- Grip for a driven wheel of a toy robot on hard floors and thin mats.
- Datum: the wheel's axis, 13 mm above the floor.
- Wheel rim: 21 mm across, 5 mm wide. Twelve evenly spaced lugs stand 0.5 mm high at mid-width, each 2.6 mm round the rim and 2.4 mm across it, with sloping sides.
- The wheel runs in a slot 6.2 mm wide.
- Load: about 2 N on the floor, and up to 16 N·mm of drive before the tyre slips there. It is also scrubbed sideways whenever the toy turns.
- It must neither slip round the rim nor walk off it, and must go on without glue.
- 200,000 a year.

Sideways scrubbing works a plain band off a smooth rim, so this tyre is held by shape as well as by stretch. Twelve pockets in its bore fit the rim's lugs with 0.05 mm to spare. They carry the drive and stop the tyre from creeping sideways.

The bore is 20.3 mm, 0.7 mm under the rim, which keeps the tyre tight without making it hard to pull on. The outside is moulded at 26 mm for the 13 mm axle height; the stretch over the rim adds up to about 0.3 mm to its radius. The 5 mm width matches the rim and leaves 0.6 mm a side in the slot. The tread's edges have a 1 mm radius.

A thermoplastic elastomer grips hard floors and can be injection moulded. It is soft enough to be stripped off the core that forms the pockets, so the mould needs no slides.

The part in CadQuery (millimetres):

```python
"""Tyre."""

import cadquery as cq

AXLE_Z = 13
WHEEL_W = 5
RIM_D, TYRE_BORE = 21, 20.3
RIM_LUGS, RIM_LUG = 12, (2.6, 2.4, 0.5)  # long, wide, high: they sit in pockets of the stretched tyre, drive it and keep it from creeping off


def rim_lug(grow=0):
    """It slopes to both sides, so that the tyre rides over it."""
    r, middle, (long, wide, high) = RIM_D / 2, WHEEL_W / 2, RIM_LUG
    half = wide / 2 + grow
    section = [(r - 1, middle - half), (r, middle - half), (r + high, middle - half + 0.2), (r + high, middle + half - 0.2), (r, middle + half), (r - 1, middle + half)]
    return cq.Workplane("XZ").polyline(section).close().extrude(long / 2 + grow, both=True)


tyre = (
    cq.Workplane("XY")
    .circle(AXLE_Z)
    .extrude(WHEEL_W)
    .edges("%CIRCLE")
    .fillet(1)
    .faces("<Z")
    .workplane()
    .hole(TYRE_BORE)
)
lug = rim_lug(0.05)
for i in range(RIM_LUGS):
    tyre = tyre.cut(lug.rotate((0, 0, 0), (0, 0, 1), i * 360 / RIM_LUGS))

result = tyre
```
